- Reduction gear used in two successive stages of a toy's gearbox. One design must serve both places.
- Each turns freely on a fixed 2 mm steel pin; the pins are 13 mm apart. Datum: the motor's front face, along the pins.
- First place: free between 3.6 and 10.0 mm. A 10-tooth motor pinion, module 0.5, shift +0.4, lies 13 mm away from 2.4 to 7.9 mm.
- Second place: free between 6.7 and 13.1 mm. It is driven by the first gear and drives a 42-tooth wheel, module 0.5, shift -0.4, 13 mm away, from 10.0 to 12.5 mm.
- Worst tooth load 7.8 N, at the second gear's output. Up to 3,600 rpm, both ways, greased.
- 400,000 a year.

Both places have the same centres and the same 6.4 mm of room, so one compound gear can fill both. Against a 10-tooth pinion at 13 mm it needs 42 teeth; to drive a 42-tooth wheel at 13 mm it needs 10. Each stage gives 4.2:1.

The large wheel is 2.5 mm wide. The small one is 3.5 mm long, so the next wheel meshes over its full width and still misses the large wheel beside it. The whole is 6 mm long, with 0.4 mm of end play.

Moulded acetal slides well on steel, with a 2.15 mm bore on the 2 mm pin. One millimetre of wall remains under the small teeth. At 7.8 N their root stress is about 7.8 / (2.5 × 0.5 × 0.3) = 21 MPa, which acetal bears.

CAD program (CadQuery, mm):

```python
"""Twist gear. z = 0 is the large wheel's outer face, and z points away from the motor. With the end play shared evenly, that face lies 3.8 mm from the motor's front face in the first place and 6.9 mm in the second."""

import math
import cadquery as cq

PIN_BORE_D = 2.25
PINION_TEETH, SHIFT, BACKLASH = 10, 0.4, 0.16  # profile shift of every pinion, taken off its wheel; backlash in modules
TWIST_MODULE = 0.5
TWIST_TEETH = 42
TWIST_FACE = 2.5
TWIST_SMALL_L = 3.5


def sin(a):
    return math.sin(math.radians(a))


def cos(a):
    return math.cos(math.radians(a))


def tan(a):
    return math.tan(math.radians(a))


def teeth(module, count, z=0.0):
    """A 20 degree involute wheel with a tooth on +x. Pinions are shifted out and their wheels in."""
    shift = SHIFT if count == PINION_TEETH else -SHIFT
    pitch = module * count / 2
    base, root, tip = pitch * cos(20), pitch + module * (shift - 1.25), pitch + module * (shift + (0.85 if shift > 0 else 1))

    def involute(r):
        return math.sqrt((r / base) ** 2 - 1) - math.acos(base / r)

    def half(r):
        thickness = module * (math.pi / 2 + 2 * shift * tan(20) - BACKLASH * (0.25 if shift > 0 else 0.75))
        return math.degrees(thickness / (2 * pitch) + involute(pitch) - involute(max(r, base)))

    def at(r, side, k):
        angle = 360 * k / count + side * half(r)
        return r * cos(angle), r * sin(angle)

    start = max(root, base)
    middle = (start + tip) / 2
    profile = cq.Workplane("XY", origin=(0, 0, z)).moveTo(*at(root, -1, 0))
    for k in range(count):
        if start > root:
            profile = profile.lineTo(*at(start, -1, k))
        profile = (
            profile.threePointArc(at(middle, -1, k), at(tip, -1, k))
            .lineTo(*at(tip, 1, k))
            .threePointArc(at(middle, 1, k), at(start, 1, k))
        )
        if start > root:
            profile = profile.lineTo(*at(root, 1, k))
        if k < count - 1:
            profile = profile.lineTo(*at(root, -1, k + 1))
    return profile.close()


def through_bore(d, z0, z1):
    """A bore with a lead-in at both ends."""
    return (
        cq.Workplane("XZ")
        .polyline([(0, z0), (d / 2 + 0.2, z0), (d / 2, z0 + 0.2), (d / 2, z1 - 0.2), (d / 2 + 0.2, z1), (0, z1)])
        .close()
        .revolve(360, (0, 0, 0), (0, 1, 0))
    )


module = TWIST_MODULE
count = TWIST_TEETH
face = TWIST_FACE
small_module = TWIST_MODULE
small_l = TWIST_SMALL_L

gear = (
    teeth(module, count)
    .extrude(face)
    .union(teeth(small_module, PINION_TEETH, face).extrude(small_l))
    .cut(through_bore(PIN_BORE_D - 0.1, 0, face + small_l))
)

result = gear
```
